Rear body shell of a spraying drone: it joins two arms to two beams and houses a lift-out battery. Datum: x from centreline (both sides), y aft of mid-aircraft, z above the beams' underside; mm.

- Beams 28.6 x 50.8, inner faces x 124, ends y 163, plus 3.5 for a seal. Spacers 7.94 diameter at x 135.8, y 107 and 151.
- Arm axes z 93, swept 24° aft; the arms fold forward. Hinge fittings 46 high. Bores: 12 at (199, 204), 8 at (179.4, 206.2) and (164.8, 239.1). Lead hole 25 at y 217. Each arm: 200 N m.
- Pack 236 x 91, centre y 144.5; side grooves' floors x 114.5, flanks 27 either way.
- Socket: M4 at (48, 214), z 126. Clamped under it, the pack's shelf, 2.28 sheet 116 wide, runs down the bay's back, its rear face at y 193.5.
- Partition: M3 at x 146, z 74 and 112, on y 95.
- Arm clip: M3 at y 110.5 and 133.5, z 63, on x 157.2.
- Cover: 2.9 screws at (192, 189), (172, 253), (32, 318), z 126.
- Hosed down; holds only leads. 3,000 yearly.

Two 200 N m arm moments meet here across a hole for the battery, so the shell has to be a frame as well as a cover. One moulding in PA6-GF30 gives walls, cheeks, channels and screw bosses together.

The general wall is 3.2 mm. Behind and beside the bay, cross walls 4.2 mm thick at the foot are tied by ribs into cells, which carry the moment round the opening. Each hinge fitting sits between two ribbed cheeks 10 mm deep overall. Their bores are cored 0.4 mm small, then reamed through both cheeks in one pass, so that upper and lower seats line up.

The bay is 238.6 mm wide at its top and widens downward as draft. Two rails on each side, 3.4 mm wide below their ramped tops, guide the pack within 0.3 mm there; draft opens this to 1.2 mm at their feet. The beams enter open channels from below and bear on their ceilings. Since only leads are inside, the shell isn't sealed: fourteen 4 mm holes drain the tail, the cells between the cross walls and the pockets behind the beams. None of these reaches the three cells above each beam: ribs 61 mm high shut them in, and would keep the hose's water there. So a further 4 mm hole on each side, drilled 50 mm deep from the front face at x 146, z 57, passes through the front wall and the first two ribs, and empties all three cells forward. Its underside lies 0.2 mm above their floor.

The model, in FreeCAD:

```python
"""Rear housing. Here z is 560 at the beams' underside, which is the brief's zero; +x is the left."""

import FreeCAD as App
import Part
from FreeCAD import Vector
import math

DRAFT = 1.0
FINE_DRAFT = 0.6  # long walls, cores and seats
RIB_DRAFT = 0.52
LEAD_IN = 0.5
PILOT = {2.9: 2.3, 3.5: 2.8}  # thread-forming screws
CLEAR = {2.9: 3.2, 3: 3.4, 3.5: 3.9, 4: 4.5, 5: 5.5, 6: 6.6}
FRONT_Z = 596
REAR_Y, REAR_Z = 204, 653
HINGE_X = 199
HINGE_V = 28
ARM_SWEEP = 24
PIN_LENGTH = 60
STUB_BACK = -25
STUB_BOLTS = [(-17, 18), (-17, -18)]
DOWEL_D = 8
LINER_D = 12
BELLY = 560
SIDE = 157
FACE_Y = 95  # the housings' inner faces
WALL = 3.2
BEAM_W = 28.575
BEAM_H = 50.8
BEAM_HALF = 163
BEAM_IN = 124
BEAM_X, BEAM_TOP = BEAM_IN + BEAM_W / 2, BELLY + BEAM_H
BEAM_PLAY = 0.2
BOLT_X = BEAM_X - 2.5
SPACER_HOLE = 8.2
BEAM_SEAL = 4
WING_GAP, WING_PART, WING_FLOOR, WING_HALF = 23, 25, 26.5, 33  # heights from the arm's axis
WING_FACE, WING_BACK_V, WING_MOUTH_X = 24, -27.5, 177
REAR_RIM = REAR_Z + WING_HALF
HIP, HAUNCH, TAIL_ROOT, TAIL_CORNER, TAIL = (SIDE, 226), (143, 257), (54, 296), (50, 324), (4, 334)
BAY_X, BAY_Y = 119.3, 196
DOCK_X, DOCK_Y = 62, 232
BLADE_Y = 214
DOCK_BOLTS = [(x, BLADE_Y) for x in (-48, 48)]
RAIL_Y = 25
RAIL_W = 3.4
RAIL_OUT = 4.5
DRAINS = [(8, 240), (45, 240), (130, 178), *((x, 203) for x in (73, 91, 110, 137))]  # at the low end of the tail and of each cell between the cross walls, and behind each beam
DECK_DRAIN_X, DECK_DRAIN_Z, DECK_DRAIN_DEPTH = 146, 617, 50  # from the front face, through the ribs above each beam
CLIP_Y, CLIP_PAD_X, CLIP_DROP, CLIP_SCREW = 122, 157.2, 27, 11.5
CLIP_Z = FRONT_Z + CLIP_DROP  # the screws of the clip on this housing, which holds the other housing's arm
PARTITION_SCREWS = [(x, z) for x in (-146, 146) for z in (634, 672)]
COVER_SCREWS = [(192, 189), (172, 253), (32, 318)]
CROSS_WALL, TIE_WALL = 4.2, 2.8
REAR_CROSS, REAR_TIES = ((BAY_X + 2, 198), (DOCK_X + 1, 234)), (82, 101, 120)
BATTERY_Y = 144.5
LEG_Y = 129
LEG_BOLT = 22
DECK = BEAM_TOP + WALL
X, Y, Z = Vector(1, 0, 0), Vector(0, 1, 0), Vector(0, 0, 1)


def slope(angle):
    return math.tan(math.radians(angle))


def pair(*solids):
    """The features on the left, and their mirror images on the right."""
    return [*solids, *(s.mirror(Vector(0, 0, 0), X) for s in solids)]


def both(points):
    return [(s * x, y) for x, y in points for s in (1, -1)]


def oblong(x0, x1, y0, y1):
    return [(x0, y0), (x1, y0), (x1, y1), (x0, y1)]


def shrunk(points, distance):
    """A convex polygon, counter-clockwise, with its sides moved inward."""
    moved = []
    for a, b, c in zip([points[-1], *points[:-1]], points, [*points[1:], points[0]]):
        m, n = (Z.cross(Vector(q[0] - p[0], q[1] - p[1], 0).normalize()) for p, q in ((a, b), (b, c)))
        move = (m + n) * (distance / (1 + m.dot(n)))
        moved.append((b[0] + move.x, b[1] + move.y))
    return moved


def closed(faces):
    """The solid that the faces enclose."""
    shell = Part.Shell(faces)
    if Part.Solid(shell).Volume < 0:
        shell.reverse()
    return Part.Solid(shell)


def between(low, high):
    """A flat-sided solid between two polygons."""
    sides = [Part.Face(Part.makePolygon([low[i - 1], low[i], high[i], high[i - 1], low[i - 1]])) for i in range(len(low))]
    return closed([*sides, *(Part.Face(Part.makePolygon([*ring, ring[0]])) for ring in (low, high))])


def rounded(centres, r0, r1, z, height):
    """A solid with round corners about these centres, counter-clockwise; their radius goes from r0 to r1."""
    def spot(centre, r, way, h):
        return Vector(centre[0] + r * math.cos(way), centre[1] + r * math.sin(way), h)

    following = [*centres[1:], centres[0]]
    ways = [math.atan2(a[0] - b[0], b[1] - a[1]) for a, b in zip(centres, following)]
    ends = ((r0, z), (r1, z + height))
    sides, rims = [], ([], [])
    for a, b, way, next_way in zip(centres, following, ways, [*ways[1:], ways[0]]):
        turn = (next_way - way) % (2 * math.pi)
        a0, a1 = (spot(a, r, way, h) for r, h in ends)
        b0, b1 = (spot(b, r, way, h) for r, h in ends)
        sides.append(Part.Face(Part.makePolygon([a0, b0, b1, a1, a0])))
        sides.append(Part.makeLine(b0, b1).revolve(Vector(b[0], b[1], z), Z, math.degrees(turn)))
        for rim, (r, h), p, q in zip(rims, ends, (a0, a1), (b0, b1)):
            rim.append(Part.makeLine(p, q))
            rim.append(Part.Arc(q, spot(b, r, way + turn / 2, h), spot(b, r, way + turn, h)).toShape())
    return closed([*sides, *(Part.Face(Part.Wire(rim)) for rim in rims)])


def drafted(points, z, height, radius=0, draft=DRAFT):
    """A convex polygon, counter-clockwise, extruded up or down from z, narrowing as it goes."""
    less = abs(height) * slope(draft)
    if radius:
        return rounded(shrunk(points, radius), radius, radius - less, z, height)
    return between([Vector(x, y, z) for x, y in points], [Vector(x, y, z + height) for x, y in shrunk(points, less)])


def bar(a, b, width, z, height, draft=DRAFT):
    """A round-ended strip from a to b, extruded up or down from z, narrowing as it goes."""
    return rounded([a, b], width / 2, width / 2 - abs(height) * slope(draft), z, height)


def peg(d, at, way, length, draft=0.0):
    """A cylinder from a point; with draft it narrows as it goes, with a negative draft it widens."""
    if draft:
        return Part.makeCone(d / 2, d / 2 - length * slope(draft), length, Vector(*at), way)
    return Part.makeCylinder(d / 2, length, Vector(*at), way)


def mouth(d, at, way):
    """The lead-in of a bore that runs from a point."""
    return peg(d + 2 * LEAD_IN, at, way, LEAD_IN + 0.3, 45)


def pilot(screw, at, way, depth):
    """A cored hole for a thread-forming screw."""
    return peg(PILOT[screw] + depth * slope(FINE_DRAFT), at, way, depth, FINE_DRAFT)


def wall(a, b, z, lean):
    """The plane that runs from a to b at height z, counter-clockwise round its body, and leans out as it rises."""
    a, b = Vector(a[0], a[1], z), Vector(b[0], b[1], z)
    return a, (b - a).normalize().cross(Z) * math.cos(math.radians(lean)) - Z * math.sin(math.radians(lean))


def faceted(planes, inset=0.0):
    """What is left of a block after a cut along each plane and its mirror image; inset moves all of them inward."""
    body = Part.makeBox(1000, 1000, 1500, Vector(-500, -500, -500))
    for point, normal in planes:
        for s in (1, -1) if abs(normal.x) > 1e-6 else (1,):
            at, out = (Vector(s * v.x, v.y, v.z) for v in (point, normal))
            outside = Part.makeBox(4000, 4000, 4000, Vector(-2000, -2000, 0))
            outside.Placement = App.Placement(at - out * inset, App.Rotation(Z, out))
            body = body.cut(outside)
    return body


def on_arm(u, v):
    """Where a point of a left arm lies in plan."""
    c, s = math.cos(math.radians(ARM_SWEEP)), math.sin(math.radians(ARM_SWEEP))
    return HINGE_X + u * c + (v - HINGE_V) * s, REAR_Y + u * s - (v - HINGE_V) * c


def wing_corners():
    """A wing in plan: far root, far corner, the two corners at the hinge, near root."""
    return [(132, on_arm(WING_FACE, WING_BACK_V)[1] - 9), on_arm(WING_FACE, WING_BACK_V),
            on_arm(WING_FACE, 32), on_arm(8, 46), (SIDE - 3, REAR_Y - 48), (132, REAR_Y - 48)]


def wing_slot():
    """The gap between a wing's cheeks, which opens sideways, and its mouth on the side to which the arm folds."""
    (x0, y0), (x1, y1) = wing_corners()[:2]

    def section(x, wide):
        far = y0 + (y1 - y0) * (x - x0) / (x1 - x0) - (WALL - 0.4)
        near = REAR_Y - (wide + (x - HINGE_X) * slope(FINE_DRAFT))
        half = WING_GAP + (x - HINGE_X) * slope(FINE_DRAFT)
        return [Vector(x, y, z) for y, z in oblong(near, far, REAR_Z - half, REAR_Z + half)]

    return [between(section(start, wide), section(300, wide)) for start, wide in ((125, 24), (WING_MOUTH_X, 42))]


def lead_hole():
    # Where an arm's leads pass the side wall
    x, y = on_arm(STUB_BACK - 6, 0)
    return peg(25, (x + 14, y, REAR_Z), -X, 39, FINE_DRAFT)


def wing(screws):
    """Two ribbed cheeks that hold a hinge stub and the hinge pin."""
    depth, pin = WING_HALF - WING_FLOOR, (HINGE_X, REAR_Y)
    plan = wing_corners()[::-1]
    bolts = [on_arm(*b) for b in STUB_BOLTS]
    ribs = [((3, HINGE_V - 6), (3, WING_BACK_V + 0.5)), ((6, HINGE_V - 3), (WING_FACE - 1.5, 12)), ((3, -8), (WING_FACE - 1.5, -8))]
    body = drafted(plan, REAR_PART, WING_HALF - WING_PART, 2.5, FINE_DRAFT)
    body = body.fuse(drafted(plan, REAR_PART, -WING_HALF - WING_PART, 2.5, FINE_DRAFT))
    body = body.cut(wing_slot())
    for up in (1, -1):
        base = REAR_Z + up * WING_FLOOR
        body = body.cut(drafted(shrunk(plan, WALL), REAR_Z + up * WING_HALF, -up * depth, 1))
        body = body.fuse([bar(on_arm(*a), on_arm(*b), 2, base, up * 3) for a, b in ribs])
        body = body.fuse([peg(LINER_D + 7, (*pin, base), Z * up, PIN_LENGTH / 2 - WING_FLOOR, DRAFT),
                          *(peg(DOWEL_D + 6, (*b, base), Z * up, depth, DRAFT) for b in bolts)])
    body = body.fuse([peg(7, (*s, REAR_Z + WING_FLOOR), Z, depth, DRAFT) for s in screws])
    pocket = [(x, REAR_Y - y) for x, y in ((145, 26), (WING_MOUTH_X - 2.4, 26), (WING_MOUTH_X - 2.4, 31.4), (SIDE - 4, 44), (145, 44))]
    body = body.cut(drafted(pocket[::-1], REAR_Z - WING_FLOOR - 0.5, WING_FLOOR + WING_GAP + 0.5, 1.5, FINE_DRAFT))
    return body.removeSplitter()


def wing_seats():
    """Diameter, place and half height of the bores that are reamed through both cheeks in one jig."""
    return [(LINER_D, (HINGE_X, REAR_Y), PIN_LENGTH / 2), *((DOWEL_D, on_arm(*b), WING_HALF) for b in STUB_BOLTS)]


def wing_mouths():
    return [mouth(d, (*at, REAR_Z + up * top), Z * -up) for d, at, top in wing_seats() for up in (1, -1)]


def reamed(moulding):
    return moulding.cut(pair(*(peg(d, (*at, REAR_Z - top), Z, 2 * top) for d, at, top in wing_seats())))


def beam_channel():
    """Open below and at both ends; the beam bears on its ceiling, and the collar of its bung seals all round."""
    plan = oblong(BEAM_IN - BEAM_PLAY, BEAM_IN + BEAM_W + BEAM_PLAY, 80, BEAM_HALF + BEAM_SEAL - 0.5)
    return drafted(plan, BEAM_TOP, -BEAM_H - 1, draft=-FINE_DRAFT)


def beam_box(inner):
    plan = oblong(inner, SIDE + 5, 80, BEAM_HALF + BEAM_SEAL - 0.6)
    return drafted(plan, BELLY - 1, BEAM_H + 1 + WALL + 0.8, draft=FINE_DRAFT)


def beam_holes():
    spots = [(BOLT_X, LEG_Y + s * LEG_BOLT, BEAM_TOP) for s in (1, -1)]
    return [h for at in spots for h in (peg(SPACER_HOLE, at, Z, 5, FINE_DRAFT), mouth(SPACER_HOLE, at, Z))]


def clip_pad(side):
    """The pad on the left (1) or on the right (-1)."""
    pad = drafted(oblong(-16, 16, -17.5, 17.5), 0, CLIP_PAD_X - SIDE + 1.5, 3, 5)
    place = App.Placement(Vector(side * (SIDE - 1.5), CLIP_Y, CLIP_Z + 2), App.Rotation(Y, side * 90))
    return pad.transformed(place.toMatrix())


def nut_traps():
    # Ribs inside the wall that keep the clip's nuts from turning
    ribs = [CLIP_Y + s + k for s in (-CLIP_SCREW, CLIP_SCREW) for k in (-3.7, 3.7)]
    return [bar((SIDE - WALL - 2.5, y), (SIDE, y), 1.8, DECK, CLIP_Z + 3 - DECK, FINE_DRAFT) for y in ribs]


def clip_holes():
    return [peg(CLEAR[3], (CLIP_PAD_X, CLIP_Y + s, CLIP_Z), -X, 5.5) for s in (-CLIP_SCREW, CLIP_SCREW)]


def rib(a, b, width, foot, top):
    return bar(a, b, width, foot, top - foot, RIB_DRAFT)


REAR_PLAN = [(0, FACE_Y), (SIDE, FACE_Y), HIP, HAUNCH, TAIL_ROOT]
TAIL_PLAN = [(TAIL_ROOT[0] + 4, 268), TAIL_CORNER, TAIL, (0, TAIL[1])]
REAR_PART = REAR_Z + WING_PART


def rear_tub(inset=0.0):
    edges, tail = list(zip(REAR_PLAN, REAR_PLAN[1:])), list(zip(TAIL_PLAN, TAIL_PLAN[1:]))
    bottom = [(Vector(0, 0, BELLY), -Z), (Vector(0, 168, BELLY), Vector(0, 62, -167).normalize()), (Vector(0, 0, REAR_RIM + 2 * inset), Z)]

    def upper(sides):
        return [] if inset else [wall(a, b, REAR_PART, -FINE_DRAFT) for a, b in sides]

    body = faceted([*(wall(a, b, REAR_PART, lean) for (a, b), lean in zip(edges, (FINE_DRAFT, FINE_DRAFT, FINE_DRAFT, 8))),
                    *upper(edges), *bottom, wall((1, 300), (0, 300), REAR_PART, 8)], inset)
    end = faceted([*(wall(a, b, REAR_PART, lean) for (a, b), lean in zip(tail, (3, 18, 18))),
                   *upper(tail), *bottom, wall((0, 260), (1, 260), REAR_PART, 1)], inset)
    return body.fuse(end).removeSplitter()


def bay(grown=0.0):
    """The battery's bay and, behind it, the room under the socket's roof; both are open below."""
    shaft = drafted(oblong(-BAY_X - grown, BAY_X + grown, 70, BAY_Y + grown), REAR_RIM + 5, -140, 3 + grown, -FINE_DRAFT)
    dock = drafted(oblong(-DOCK_X - grown, DOCK_X + grown, 180, DOCK_Y + grown), REAR_RIM - 4 + 3 * grown, -135, 3 + grown, -FINE_DRAFT)
    return [shaft, dock]


def rear_room():
    return rear_tub(WALL).cut([*bay(WALL - 0.2), *pair(beam_box(BAY_X - 2))])


def partition_holes():
    return [peg(CLEAR[3], (x, FACE_Y - 1, z), Y, 6) for x, z in PARTITION_SCREWS]


def rails():
    """Two ribs on the bay's left side guide the pack; their tops are ramps."""
    face, back, solids = BAY_X - RAIL_OUT, BAY_X + 2.6, []
    for y in [BATTERY_Y + s * RAIL_Y for s in (1, -1)]:
        y0 = y - RAIL_W / 2
        ramp = [Vector(x, y0, z) for x, z in ((face, REAR_PART), (back, REAR_PART), (back, REAR_RIM), (BAY_X, REAR_RIM), (face, REAR_PART))]
        top = Part.Face(Part.makePolygon(ramp)).extrude(Vector(0, RAIL_W, 0))
        solids.append(drafted(oblong(face, back, y0, y0 + RAIL_W), REAR_PART, -100, draft=RIB_DRAFT).fuse(top))
    return solids


def rear_floor(y):
    return BELLY + max(y - 168, 0) * 62 / 167


def rear_moulding():
    tub = rear_tub()
    body = tub.fuse([*pair(wing(COVER_SCREWS[:2])), clip_pad(1), clip_pad(-1)])
    body = body.cut(rear_room())
    x, z = PARTITION_SCREWS[2]  # the lower nuts of the partition are trapped too
    inside = [*(bar((BAY_X + 2, y), (SIDE, y), 2.3, DECK, REAR_RIM - 10 - DECK, FINE_DRAFT) for y in (CLIP_Y, 140, BEAM_HALF - 2)),
              *nut_traps(), *(bar((x + k, FACE_Y), (x + k, FACE_Y + WALL + 2.5), 2, DECK, z + 3 - DECK, FINE_DRAFT) for k in (-3.7, 3.7)),
              *(rib((x0, y), (SIDE + 3, y), CROSS_WALL, rear_floor(y) + 1, REAR_RIM - 2) for x0, y in REAR_CROSS),
              *(rib((x0, REAR_CROSS[0][1]), (x0, REAR_CROSS[1][1]), TIE_WALL + 0.6, rear_floor(BAY_Y), REAR_RIM - 3) for x0 in REAR_TIES),
              bar((20, DOCK_Y + 2), (20, 330), 2.6, 580, 70, FINE_DRAFT)]
    limit = rear_tub(WALL - 1.2)
    boss = peg(7, (*COVER_SCREWS[2], REAR_RIM), -Z, 62, -FINE_DRAFT)
    body = body.fuse(pair(*(s.common(limit) for s in inside), boss.common(tub)))
    body = body.cut([*bay(), *pair(beam_channel())])
    body = body.fuse(pair(*rails())).removeSplitter()
    body = body.cut(pair(*wing_mouths(), *beam_holes(), *clip_holes(), lead_hole(),
                         *(pilot(2.9, (*s, REAR_RIM), -Z, 8.5) for s in COVER_SCREWS),
                         peg(4, (*COVER_SCREWS[2], REAR_RIM - 11), -Z, 70, -FINE_DRAFT)))
    body = body.cut([*partition_holes(), *(peg(CLEAR[4], (*b, REAR_RIM), -Z, 5) for b in DOCK_BOLTS)])
    return body.cut([peg(4, (x, y, rear_floor(y) - 2), Z, 8, DRAFT) for x, y in both(DRAINS)])


def make_rear_housing():
    body = reamed(rear_moulding())
    # Drilled, to empty the three cells above each beam
    body = body.cut(pair(peg(4, (DECK_DRAIN_X, FACE_Y - 1, DECK_DRAIN_Z), Y, DECK_DRAIN_DEPTH + 1)))
    return body.removeSplitter()


result = make_rear_housing()
Part.show(result)
```
